A gear pin in a small servo stands in a plastic deck, and the plastic alone would creep under it. Design the piece that anchors the pin's foot. Heights are from the deck's top face.

- Pin: hardened and ground, 1.99 mm, foot at −2.0, standing upright and never turning.
- Deck: glass-filled PBT, 3.0 mm thick at this place. A recess for another gear begins 3.3 mm from the pin's axis, and at least 1 mm of resin must stay between.
- A steel gear, 7 mm across, turns on the pin with its underside at +0.25. It should not rub on the plastic.
- Side load at the foot: up to 130 N for 2 s at a time, reversing with the steering.
- Fitted from above; greased, warm.
- 10,000 a year.

A press fit straight into resin would put 130 / (2 × 2) = 33 MPa on it and loosen as it creeps. A metal sleeve spreads the load and keeps its own grip on the pin.

I make it 3.5 mm outside and 2.2 long. The pressure on the 2 mm that sits in the deck falls to 130 / (3.5 × 2) = 19 MPa, and 1.55 mm remains to the recess. The upper 0.2 mm stands proud, so the gear's steel face meets brass instead of the deck.

The bore is 1.98 mm, 0.01 under the pin, which holds it without splitting the wall. Its mouth is countersunk to start the pin, and the foot has a 0.1 mm chamfer to start the bush. Free-cutting brass rod turns quickly and takes a knurl outside for grip in the resin.

CAD program (build123d, mm):

```python
"""Pin bush. Its foot stands at z = 0, which is 2.0 mm below the deck's top face."""

from collections import namedtuple
from build123d import *

FINE_LEAD_IN = 0.1  # chamfer at the bush's foot and countersink at the mouth of its bore
METAL_PRESS = 0.01
LONG_BORE = 2
PIN_PLAY = 0.01
LONG_PIN_D = LONG_BORE - PIN_PLAY
Bush = namedtuple("Bush", "bore d length")  # d is the outside diameter; the pin's foot is pressed into the bore
PIN_BUSH = Bush(LONG_PIN_D - METAL_PRESS, 3.5, 2.2)
UP = (Align.CENTER, Align.CENTER, Align.MIN)
bush = PIN_BUSH
nose = FINE_LEAD_IN

with BuildPart() as part:
    Cylinder(bush.d / 2, bush.length, align=UP)
    chamfer(part.edges().sort_by(Axis.Z)[0], nose)
    with Locations((0, 0, bush.length)):
        CounterSinkHole(bush.bore / 2, bush.bore / 2 + FINE_LEAD_IN, bush.length, 90)

result = part.part
```
